- Lies under the 1.5 mm sheet roof of a 207 kg cabinet and takes the pull of two eye bolts.
- Datum: x from the cabinet's centre plane, z down from the roof's underside; mm.
- Eye bolts: M10, upright, at x ±374. Their nuts, 17 across flats and 8 high, sit below.
- Roof's side flanges: inner faces at x ±395, reaching z 20.5. The load passes into the side walls at x ±396.5.
- Foam on the roof's underside leaves a strip 52 wide for this part.
- Worst load: the cabinet is jerked up at 1.5 g on two eyes, 207 x 9.81 x 1.5 / 2 = 1.5 kN at each end.
- Surroundings: cabinet air.
- Two a cabinet, 4,000 a year.

Each eye pulls 22.5 inside the wall that carries it, which makes a moment of 1,500 x 22.5 = 33,750 N mm. The bare roof can't take it: even a strip 300 wide would see 33,750 / (300 x 1.5² / 6) = 300 MPa and bend for good.

A channel from wall to wall lets the two ends' moments balance through the beam. It is 790 long, 50 wide and 20 deep, laser cut and folded from 2 mm galvanised steel, and welded under the roof. Through an 11 mm bolt hole the channel's modulus is about 400 mm³, so the stress there is 33,750 / 400 = 84 MPa.

The width leaves 1 to the foam on each side, and 46 inside for the nuts. The ends are folded down too and lie flat against the roof's side flanges, which are just deep enough for them; there the pull goes into the walls. The long flanges stop 4.5 short of the beam's ends, which leaves a gap of 2.5 to these end folds.

CAD program (FreeCAD, mm):

```python
"""Lifting beam. Here z points up from the roof's underside, so the beam lies below z = 0."""

import FreeCAD as App
import Part
from FreeCAD import Vector

T = 1.5
T_HEAVY = 2
CLEAR = {3: 3.4, 4: 4.5, 5: 5.5, 6: 6.6, 8: 9, 10: 11}
WIDTH = 800
X_SHELL = WIDTH / 2 - T_HEAVY
X_IN = X_SHELL - T
X_LIFT = 374
LIFT_BEAM = (50, 20)


def rounded(half, bottom, top, run, radius):
    """Block with its two top edges along y rounded."""
    block = Part.makeBox(2 * half, 2 * run, top - bottom, Vector(-half, -run, bottom))
    edges = [
        e for e in block.Edges
        if abs(e.CenterOfMass.z - top) < 1e-6 and abs(abs(e.CenterOfMass.x) - half) < 1e-6
    ]
    return block.makeFillet(radius, edges)


def folded(half, depth, run, t=T):
    """Folded sheet along y: a top at z = 0 with a flange down each side."""
    outside = rounded(half, -depth, 0, run, 2 * t)
    inside = rounded(half - t, -depth, -t, run, t)
    return outside.cut(inside)


(width, depth), end, relief = LIFT_BEAM, X_IN - T, 2 * T_HEAVY + 0.5
sides = folded(width / 2, depth, end - relief, T_HEAVY).rotated(Vector(0, 0, 0), Vector(0, 0, 1), 90)
ends = folded(end, depth, width / 2 - relief, T_HEAVY)
beam = sides.fuse(ends).removeSplitter()
for side in (-1, 1):
    beam = beam.cut(Part.makeCylinder(CLEAR[10] / 2, T_HEAVY, Vector(side * X_LIFT, 0, -T_HEAVY)))

result = beam
Part.show(result)
```
